- Carries a drone's slung cargo in a clevis, and is drawn out sideways to drop it.
- Datum: pin axis, with 0 at the sling ring's centre; positive toward the actuator.
- Clevis: lugs stand 5 mm each side of 0. Lined 8 mm bushes run from -5.5 to -11.5 and from 5.5 to 25.5. The clevis ends at 26.
- Sling ring: 6 mm steel wire.
- Link: a 2 mm plate centred on the pin's axis, held at 38 by a 4 mm shoulder screw with an M3 thread. It needs 0.2 mm of play each side.
- Motion: 18 mm out. The ring must then fall free.
- Load: 300 N in normal use, 900 N if the sling snags, also while moving.
- Dust and rain; 120 a year.

A steel ring drags along this pin under load, so it is 420 stainless, turned, hardened and ground where it slides.

The shank is 7.96 mm, a running fit in the 8 mm bushes. Once the tip has left the short bush, the pin is a cantilever. A 900 N pull 7.5 mm from the long bush then bends it at about 136 MPa, far below what hardened steel stands.

The tip reaches -11, nearly through the short bush, and is tapered to find its way back in. After 18 mm of travel it lies about 2 mm inside the lug on the actuator's side, which pushes the ring off.

From 28 on, the pin thickens to 12 mm. Beyond 31 it is milled to a flat 1.2 mm from the axis, so the link runs on the centre line and does not twist the pin. The remaining 4.8 mm takes the M3 thread at 38.

The model, in CadQuery:

```python
"""Release pin."""

import cadquery as cq

CLEVIS_Y = (-12, 26)
RELEASE_D = 8
RELEASE_PIN_D = RELEASE_D - 0.04
RELEASE_PROFILE = [(0, -11), (5.9, -11), (RELEASE_PIN_D, -9.5), (RELEASE_PIN_D, CLEVIS_Y[1] + 2), (12, CLEVIS_Y[1] + 2), (12, 44.5), (11, 45), (0, 45)]
WRIST_Y = 38
LINK_FACE = 1.2

RELEASE_FLAT = 31

pin = (
    cq.Workplane("XZ")
    .polyline([(d / 2, z) for d, z in RELEASE_PROFILE])
    .close()
    .revolve(360, (0, 0, 0), (0, 1, 0))
)
flat = (
    cq.Workplane("XY")
    .box(LINK_FACE + 10, 20, 50 - RELEASE_FLAT, centered=False)
    .translate((-10, -10, RELEASE_FLAT))
)
wrist_hole = cq.Workplane("YZ", origin=(0, 0, WRIST_Y)).circle(3 / 2).extrude(10)

result = pin.cut(flat).cut(wrist_hole)
```
